A robot's 7.8 kg battery slides into its chassis from behind. Something must keep it there, and a porter must be able to remove it without tools.

Pushed home, the battery's rear end is flush with the chassis end face. It is 140 mm wide and stands from 61 to 149 mm above the floor. Its plug, fuse and pull strap take up the end face below 108 mm. On each side of it the chassis offers a milled aluminium land, from 76 to 103 mm off the centreline and from 114 to 144 mm above the floor, which can be tapped.

A cover closes the opening, which is 216 mm wide. Its finger grip comes within 8.5 mm of the end face over the middle 100 mm.

Allow 230 N of push from the battery, three times its weight, for knocks and transport. Yearly need: 2,000.

A flat bar across the battery's end is the least that works, since battery and chassis lands are flush. It lies 128 mm above the floor, over the pull strap, and its 22 mm height stays on the milled lands.

The bar is 200 mm long, with a 5.5 mm hole 90 mm either side of the middle. M5 thumb screws go through these into the lands, so no tool is needed.

As the bar bows, the stiff battery bears on it near its own edges, 20 mm inside the screws. That bends it with 115 N x 20 mm = 2,300 N mm. At 3.04 mm thick its section modulus is 34 mm³, which gives 68 MPa, about a third of what 5052-H32 takes before it yields. It also leaves 5 mm to the cover's finger grip.

It is laser-cut, which needs no tool at 2,000 a year, and tumbled, because hands touch it at each battery change.

The part in CadQuery (millimetres):

```python
"""Battery retainer, drawn lying flat: x runs across the robot, y up, z toward the battery. The origin is the middle of its outer face, 128 mm above the floor."""

import cadquery as cq

SIDES = (1, -1)
CLEAR = {3: 3.4, 4: 4.5, 5: 5.5, 6: 6.6, 8: 9}
STOUT = 3.04
RETAINER_X = 90
RETAINER_H = 22

result = (
    cq.Workplane("XY")
    .rect(2 * RETAINER_X + 20, RETAINER_H)
    .extrude(STOUT)
    .edges("|Z")
    .fillet(4)
    .faces(">Z")
    .workplane(origin=(0, 0, STOUT))
    .pushPoints([(s * RETAINER_X, 0) for s in SIDES])
    .hole(CLEAR[5])
)
```
